A belt tensioner sits inside the hollow cross beam of a dispensing robot and is fitted through a window in the beam's rear face. The window needs a removable lid.

- Window: 116 mm long and 62 mm high, open at the beam's end, where a column stands flush with the rear face.
- Fixing: two M4 threads in the rear face, 47 mm above and below the window's centre, halfway along it.
- The rear face is 120 mm high.
- It must keep fingers and drips out; there is no other load than a hand leaning on it.
- It comes off whenever the tensioner is serviced.
- Indoor use, visible from behind.
- Yearly need: 300.

A flat lid is enough, since nothing stands out of the window. I cut it from 1.5 mm steel by laser, which needs no tool and no bend, then tumble the edges and powder coat it.

It measures 124 × 108 mm. That laps the window by 4 mm at its inner end and by 4 mm over the column at the other, so the open end is closed too. Above and below it laps by 23 mm, because it has to reach the two threads. The 4.5 mm holes keep 4.75 mm of metal to the edge.

Two screws on the middle line hold it and make removal quick. A hand's push lands on the beam and the column round the window, not on the screws. Corners of 3 mm radius are safe to touch.

The part in CadQuery (millimetres):

```python
"""Tensioner lid."""

import cadquery as cq

CLEARANCE = {3: 3.4, 4: 4.5, 5: 5.5, 6: 6.6, 8: 9.0}
SHEET = 1.5
WIDTH = 810
COLUMN_T = 27
SPAN = WIDTH / 2 - COLUMN_T
WINDOW_X = 262
HOOD_SCREW_V = 47

# Closes the window over the X tensioner
lid = (
    cq.Workplane("XY")
    .box(SPAN - WINDOW_X + 8, 2 * HOOD_SCREW_V + 14, SHEET, centered=(True, True, False))
    .edges("|Z")
    .fillet(3)
    .faces(">Z")
    .workplane(origin=(0, 0, SHEET))
    .pushPoints([(0, -HOOD_SCREW_V), (0, HOOD_SCREW_V)])
    .hole(CLEARANCE[4])
)

result = lid
```
